This part is the backbone of a 97 g indoor camera quadcopter. From its centre, with the nose toward −y, it carries four motors below at (±30.05, ±30.05) mm, each on three M1.4 screws on a 6.6 mm circle, one screw on the outward diagonal, with a 3 mm opening over the shaft; four countersunk M2 board screws 18.03 mm out on both axes; three rubber mounts with 3 mm necks at (±11.7, −45) and (0, −30.4); a battery holder's four 3.1 mm feet, 5.4 mm apart in x and 9.6 in y; and M2 aerial screws at y = 25.9 and 31.5. A camera 14 mm wide and 13 mm tall hangs between the rubber mounts, through the plate's level, on a pivot at y = −40.8 and 2.5 mm above the plate; its back, 5.7 mm behind the pivot, may meet the plate when it looks 24° down. A USB socket of 8.9 × 3.9 mm rises at y = −11.9, a button is reached at y = 10.2, and two 1.8 mm leads pass up near (6, −18). Clips and aerial mounts will be shaped to suit. Guard struts, clamped on top of the motor pads by the motors' screws, reach out beyond the plate and carry a prop guard. A 10 N knock acts on the guard up or down, 77 mm out on any diagonal. We need 2,000 a year.

The knock decides the arms. Each starts about 19 mm from the centre, so the lever is 58 mm and the moment 580 N·mm. A section 4.4 mm wide and 2 mm thick has a modulus of 2.93 mm³, which gives about 200 MPa. Aluminium 7075-T6 yields near 500 MPa, so the arm springs back.

Rails 2 mm wide join the front and rear motor pads on each side, so one struck arm gets help from the next. The rest of the sheet is cut away in windows, one of which passes the battery leads. Each motor pad is three lobes of 1.75 mm radius round its screws, which keeps metal only where it is clamped.

Everything but one hand-rounded edge is a through cut or a countersink from the top, so a router makes the plate from 2 mm sheet in one setting. No inside corner is tighter than 0.8 mm, which suits a small end mill. The USB window leaves about 0.4 mm at each end of the socket but only 0.15 mm at each side, so the socket must be soldered true.

The battery leads bend up round the lower edge of their window. If a sharp edge wore through both leads' insulation, the plate would short the battery, so this one is rounded by 0.3 mm all round the window. The router can't reach it from the top, so it is rounded by hand before the plate is anodised. A clip on the arm beside that window must reach more than 0.3 mm in from the arm's edge to bear on flat metal.

The model, in CadQuery:

```python
"""Main plate. x and y run from the brief's centre; the underside lies at z = 13."""

import math
import cadquery as cq

DIAGONAL = 85
MOTOR_XY = DIAGONAL / 2 / math.sqrt(2)
PLATE_Z, PLATE_T = 13, 2
PLATE_TOP = PLATE_Z + PLATE_T
STACK_PITCH = 25.5
STACK_R = STACK_PITCH / math.sqrt(2)
M2_CLEAR = 2.2
M2_HEAD = 3
M14_CLEAR = 1.6
SINK_PLAY = 0.1  # a countersink is this much wider than its head
ARM_W, TAIL_W, TAIL_END = 4.4, 4.4, 35
RAIL_W = 2
MOTOR_PCD, RELIEF_D, LOBE_R = 6.6, 3, 1.75  # standard 3 x M1.4 motor face
RAIL_X = MOTOR_XY + MOTOR_PCD / 2 * math.sin(math.radians(15)) + LOBE_R
SHOULDER_Y, NOSE_WINDOW_Y, SPINE_X = 13.8, -16.2, 6.2
DAMPER_X, DAMPER_FRONT_Y, DAMPER_REAR_Y = 11.7, -45, -30.4
DAMPER_SPOTS = ((DAMPER_X, DAMPER_FRONT_Y), (-DAMPER_X, DAMPER_FRONT_Y), (0, DAMPER_REAR_Y))
DAMPER_HOLE, DAMPER_PAD_R = 3, 3
USB_Y = -11.9
USB_WINDOW = (9.8, 4.2)
BUTTON_Y, BUTTON_WINDOW = 10.2, (3.6, 3)
LEADS_AT, LEAD_EDGE_R = (6, -18), 0.3  # where the battery leads pass, and the rounding they bend over
FOOT_PITCH, FOOT_HOLE = (5.4, 9.6), 3.2  # seats of the holder's four feet
SOCKET_SCREW_Y, FORK_SCREW_Y = 25.9, 31.5


def polar(r, angle, about=(0, 0)):
    return about[0] + r * math.cos(math.radians(angle)), about[1] + r * math.sin(math.radians(angle))


def on_arm(u, v, angle=45):
    """The point u beyond the motor on that arm and v to its left."""
    return polar(v, angle + 90, polar(DIAGONAL / 2 + u, angle))


def wrap(centre, r, start, end):
    """The corner that rounds to an arc about centre, from one bearing to the other."""
    return (*polar(r / math.cos(math.radians(end - start) / 2), (start + end) / 2, centre), r)


def tangent_at(centre, r, bearing, y):
    """Where the circle's tangent at that bearing reaches the height y."""
    px, py = polar(r, bearing, centre)
    return px + (py - y) * math.tan(math.radians(bearing)), y


def both_sides(corners, axis="y"):
    """Half an outline and its mirror image about that axis."""
    flip = {"y": lambda x, y: (-x, y), "x": lambda x, y: (x, -y)}[axis]
    return [*corners, *((*flip(x, y), r) for x, y, r in reversed(corners) if math.dist(flip(x, y), (x, y)) > 1e-6)]


def outline(corners):
    """A closed wire on the underside, bounded by corners (x, y, radius)."""
    points, arcs = [cq.Vector(x, y) for x, y, _ in corners], []
    for k, (_, _, r) in enumerate(corners):
        here = points[k]
        back = (points[k - 1] - here).normalized()
        on = (points[(k + 1) % len(points)] - here).normalized()
        half = math.acos(max(-1, min(1, back.dot(on)))) / 2
        middle = here + (back + on).normalized() * (r / math.sin(half) - r)
        arcs.append((here + back * (r / math.tan(half)), middle, here + on * (r / math.tan(half))))

    last = arcs[0][0]
    path = cq.Workplane("XY", origin=(0, 0, PLATE_Z)).moveTo(last.x, last.y)
    for start, middle, end in arcs:
        if (start - last).Length > 1e-5:
            path = path.lineTo(start.x, start.y)
        path = path.threePointArc(middle, end)
        last = end
    return path.close()


def rounded_window(y, size, r):
    return cq.Workplane("XY", origin=(0, y, PLATE_Z)).rect(*size).extrude(PLATE_T).edges("|Z").fillet(r)


def pad_corners(angle):
    """The plate's three-lobed motor pad, from the lobe on the arm's left to the side of the lobe on its right."""
    reach, left = MOTOR_PCD / 2 + LOBE_R, polar(MOTOR_PCD / 2, 120)
    waist = LOBE_R / math.tan(math.radians(60))
    corners = [wrap(left, LOBE_R, 120, 30), (waist, LOBE_R, 1.5), (reach, LOBE_R, LOBE_R), (reach, -LOBE_R, LOBE_R), (waist, -LOBE_R, 1.5),
               wrap(polar(MOTOR_PCD / 2, -120), LOBE_R, -30, -45)]
    return [(*on_arm(u, v, angle), r) for u, v, r in corners]


edge = ARM_W / math.sqrt(2)  # an arm's edges lie this far above and below the diagonal
rear_pad = pad_corners(45)
front_pad = [(x, -y, r) for x, y, r in reversed(rear_pad)]
ear = DAMPER_SPOTS[0]
plate = outline(both_sides([
    (TAIL_W / 2, TAIL_END, 1.2), (TAIL_W / 2, SHOULDER_Y, 5), (SHOULDER_Y - edge, SHOULDER_Y, 4), (*on_arm(*tangent_at(polar(MOTOR_PCD / 2, 120), LOBE_R, 120, ARM_W / 2)), 4),
    *rear_pad, *front_pad, (24.3, -28.1, 1.1), (22.4, -28.1, 1.1), (ear[0] + DAMPER_PAD_R, -41.6, 5),
    wrap(ear, DAMPER_PAD_R, 0, -90), wrap(ear, DAMPER_PAD_R, -90, -180), wrap(ear, DAMPER_PAD_R, 180, 120), (13, -40.6, 2.5), (13, -35.7, 2.5),
    (2.6, -32.1, 1.5), (0, DAMPER_REAR_Y - 3.6, DAMPER_PAD_R)])).extrude(PLATE_T)

inner = RAIL_X - RAIL_W
side_window = outline(both_sides([(inner, inner - edge, 2.5), (13.4, 13.4 - edge, 4), (13.4, 5.6, 3.5), (17.3, 2.3, 2), (STACK_R + 2.2, 2.1, 1.9)], "x")).extrude(PLATE_T)
nose_window = outline([(TAIL_W / 2, NOSE_WINDOW_Y, 4), (-NOSE_WINDOW_Y - edge, NOSE_WINDOW_Y, 1.1), (21, -21 - edge, 2), (15.8, -33.9, 2.2), (TAIL_W / 2, -28.9, 2)]).extrude(PLATE_T)
spine_window = outline(both_sides([(SPINE_X, 9.5, 1.3), (14, 1.7, 1.1)], "x")).extrude(PLATE_T)
for window in (side_window, nose_window, spine_window):
    plate = plate.cut(window).cut(window.mirror("YZ"))
plate = plate.cut(rounded_window(USB_Y, USB_WINDOW, 1)).cut(rounded_window(BUTTON_Y, BUTTON_WINDOW, 0.8))

underside = plate.faces("<Z").val()
lead_window = min(underside.innerWires(), key=lambda wire: wire.distance(cq.Vertex.makeVertex(*LEADS_AT, PLATE_Z)))
plate = plate.newObject(lead_window.Edges()).fillet(LEAD_EDGE_R)  # by hand, before anodising

motor_screws = [polar(MOTOR_PCD / 2, arm + turn, polar(DIAGONAL / 2, arm)) for arm in (45, 135, 225, 315) for turn in (0, 120, 240)]
result = (
    plate.copyWorkplane(cq.Workplane("XY", origin=(0, 0, PLATE_TOP)))
    .polarArray(DIAGONAL / 2, 45, 360, 4).hole(RELIEF_D)
    .pushPoints(motor_screws).hole(M14_CLEAR)
    .pushPoints(DAMPER_SPOTS).hole(DAMPER_HOLE)
    .rarray(*FOOT_PITCH, 2, 2).hole(FOOT_HOLE)
    .polarArray(STACK_R, 0, 360, 4).cskHole(M2_CLEAR, M2_HEAD + SINK_PLAY, 90)
    .pushPoints([(0, SOCKET_SCREW_Y), (0, FORK_SCREW_Y)]).hole(M2_CLEAR)
)
```
